The charging socket of a pool robot needs a cover that keeps water and grit off its contacts, opens with wet fingers and cannot be lost.

Take the top of the socket's flange as zero, on the socket's axis. A round collar, 13 mm across and 4.5 high, stands on it. The surrounding deck is 2 mm below zero and 2.5 thick, with a 3 mm hole 23 mm to one side for an anchor. On that same side a switch begins 28 mm from the axis. On the other side the pump's outlet begins at 24 mm. Hinged lids leave 20 mm free across, each way, and 16 mm above.

It is under 2 m of chlorinated water for two hours at a time, then in the sun, and is opened after nearly every run. 20,000 a year.

A cap that grips by stretch and bends at every charge should be one piece of silicone, which stays supple in sun and chlorine.

The bore is 12.6 mm on a 13 mm collar, a stretch of about 3%. That seals all round yet pulls off by hand. It is 4.5 mm deep, the collar's full height, under a 2 mm roof.

A tab 12 mm wide reaches 20 mm from the axis on the outlet side and stops 4 mm short of the outlet. Twelve small ribs round the cap help wet fingers.

On the other side a strap, 4 mm wide and 1.5 thick, ends in a post that stands on the deck. Below it a 3 mm peg passes the deck's hole, and a 4.4 mm barb holds it there. The barb is soft enough to strip out of the mould and to push through the hole without a tool.

The part in build123d (millimetres):

```python
"""Socket cap."""

import math
from build123d import *

WALL = 2.5
DRAFT = 0.7
CHARGE_X = 58
PORT_FLANGE = 2
TETHER_X, TETHER_D, STRAP_Z, STRAP_T = 81, 3, 5, 1.5


def lean(height, draft=DRAFT):
    return abs(height) * math.tan(math.radians(draft))


def cone(d, start, end, draft=DRAFT, at=(0, 0)):
    plane, height = Plane((*at, start), x_dir=(1, 0, 0), z_dir=(0, 0, end - start)), abs(end - start)
    return Solid.make_cone(d / 2, d / 2 - lean(height, draft), height, plane) if draft else Solid.make_cylinder(d / 2, height, plane)


def pin(d, start, end, at=(0, 0)):
    return cone(d, start, end, 0, at)


def prism(sketch, start, end, draft=DRAFT):
    with BuildPart() as body:
        extrude(sketch, abs(end - start), taper=draft)
        if end < start:
            mirror(about=Plane.XY, mode=Mode.REPLACE)
    return body.part.moved(Pos(0, 0, start))


def slab(length, width, start, end, at=(0, 0), r=0, draft=DRAFT):
    with BuildSketch() as outline:
        with Locations(at):
            RectangleRounded(length, width, r) if r else Rectangle(length, width)
    return prism(outline.sketch, start, end, draft)


def lead_in(d, at, way, size=0.6):
    """The chamfer at the mouth of a bore that runs from height at along way."""
    return cone(d + 2 * size, at, at + way * (size + 0.2), 45)


def barbed_peg(d, grip, at=(0, 0), root=0):
    return [pin(d, root, -grip, at), cone(d + 1.4, -grip, -grip - 3, 22, at)]


def cut(*tools):
    add(list(tools), mode=Mode.SUBTRACT)


def rim(part, top=True):
    """The outer edges of a body's highest or lowest face."""
    return part.faces().sort_by(Axis.Z)[-1 if top else 0].outer_wire().edges()


tether = (TETHER_X - CHARGE_X, 0)
with BuildPart() as cap:
    add(pin(18, 0, 6.5))
    fillet(rim(cap.part), 1)
    with PolarLocations(9, 12):
        add(pin(2, 0, STRAP_Z))
    add(slab(20, 12, STRAP_Z, STRAP_Z - STRAP_T, (-10, 0), 5, 0))  # pull tab
    add([slab(tether[0], 4, STRAP_Z, STRAP_Z - STRAP_T, (tether[0] / 2, 0), draft=0), pin(TETHER_D + 2, STRAP_Z, -PORT_FLANGE, tether)])  # strap, pegged to the deck
    add([body.moved(Pos(0, 0, -PORT_FLANGE)) for body in barbed_peg(TETHER_D, WALL, tether)])
    cut(pin(12.6, 0, 4.5), lead_in(12.6, 0, 1))

result = cap.part
```
